We need 400 landing legs a year for a 25 kg spraying drone. Each leans 18.5° inward from its skid up to the frame. Measured up the leg from the skid's axis, a fitting with a 16.2 mm bore has its stop at 9.5 mm and an M3 cross bolt at 21 mm. A second fitting is bolted at 102 mm; both of these bolts run across the machine. A tank bracket is bolted at 289 mm and the frame socket at 370.5 mm, with M3 bolts that run fore and aft. The socket's 16.15 mm bore starts at 358.5 mm and ends at 387.5 mm. In a hard landing the ground pushes up with 420 N. Mud, rain and chemicals are normal.

The bores call for a 16 mm round bar or tube. With 1.5 mm walls, the tube keeps 56% of the bar's bending strength at 34% of its weight. I take 16 x 1.5 mm in 6061-T6, sawn to 378 mm so that it reaches from the lower stop to the socket's floor.

Because the leg leans, the landing force bends it most at the socket's mouth: 420 N × 358.5 mm × sin 18.5° = 48 N m. On 227 mm³ that is 211 MPa, below the alloy's yield of about 240 MPa.

The four 3.4 mm cross holes lie 11.5, 92.5, 279.5 and 361 mm from the lower end. The upper two run fore and aft, along the neutral axis of that bending, so they cost little strength where the moment is high. The lower two cut the stressed sides, but at the second one the moment is only 14 N m. A drill jig keeps the two directions square; anodising protects the tube.

The part in OpenSCAD (millimetres):

```openscad
// Leg. z runs up it from its lower end, 9.5 mm above the skid's axis; x runs across the machine, y fore and aft.

$fn = 96;
eps = 0.01;

CLEAR_3 = 3.4;
ARM_Z = 425;
TUBE_WALL = 1.5;
PLATE_T = 2;
CORE_H = 17;
SKID_Z = 30;
SPLAY = 18.5;
LEG_D = 16;
LEG_L = 378;
RAIL_S = 102;
HANGER_S = 289;
TEE_STOP = 9.5;
TEE_BOLT = 21;
SOCKET_BOLT = 26;
PLATE_Z = ARM_Z - CORE_H - PLATE_T;
SOCKET_S = (PLATE_Z - SKID_Z) / cos(SPLAY);

// Rotations that lay a cylinder along x or y
X = [0, 90, 0];
Y = [90, 0, 0];

// Along z from 0; holes pass both walls: [place, diameter, direction].
module tube(d, length, holes = [], wall = TUBE_WALL) {
    difference() {
        cylinder(d = d, h = length);
        translate([0, 0, -eps])
            cylinder(d = d - 2 * wall, h = length + 2 * eps);
        for (h = holes)
            translate([0, 0, h[0]])
                rotate(h[2])
                    cylinder(d = h[1], h = 2 * d, center = true);
    }
}

LEG_HOLES = [
    for (h = [
        [TEE_BOLT, X],
        [RAIL_S, X],
        [HANGER_S, Y],
        [SOCKET_S - SOCKET_BOLT, Y]
    ]) [h[0] - TEE_STOP, CLEAR_3, h[1]]
];

module leg() {
    tube(LEG_D, LEG_L, LEG_HOLES);
}

leg();
```
